The undriven axle of a furnace's lid carriage joins two rail wheels, which are to turn as one. From the axle's middle, the wheels sit at 1,000 mm either way, each 68 mm wide with a bore of 49.94 mm and a 14 mm keyway for use on a driven axle, and on both sides of each wheel runs a flange bearing for a 50 mm shaft, whose inner ring with its set screws reaches from 73 to 125 mm from the wheel's middle. Allow 20 kN on a wheel, which covers an uneven track, and about 12 turns a day on 140 mm treads; the ends must stay within 1,200 mm of the middle, the inner bearings have to go on before the wheels, and three axles are needed a year.

Bearings, wheels and bearings again must all slide on from the ends, so the axle is one plain cylinder without shoulders. It is turned between centres from 42CrMo4, 2,254 mm long and 50.02 mm in diameter.

That diameter makes a light fit in the 50 mm bearings, which their set screws secure. The wheels' bores are 0.08 mm smaller than the axle. Warmed by more than 0.08 / (50 x 0.000012) = 133 K, a wheel slips past the outer bearing's seat and then shrinks fast. As no torque is driven through this axle, it needs no keyways, which would weaken it just where it bends most.

Between bearing middles 198 mm apart, 20 kN on the wheel gives 20 kN x 198 mm / 4 = 0.99 kN m, or 81 MPa in a 50 mm round. The stress reverses with every turn, but the alloy steel has ample reserve. The ends stand about 2 mm beyond the outer rings and have 1 mm chamfers to lead the bearings on.

The model, in FreeCAD:

```python
"""Idle axle."""

import FreeCAD as App
import Part
from FreeCAD import Vector

AXLE_D = 50
AXLE_HALF = 1127

axle = Part.makeCylinder(AXLE_D / 2 + 0.01, 2 * AXLE_HALF, Vector(0, 0, -AXLE_HALF))
rims = [e for e in axle.Edges if isinstance(e.Curve, Part.Circle)]
result = axle.makeChamfer(1, rims)
Part.show(result)
```
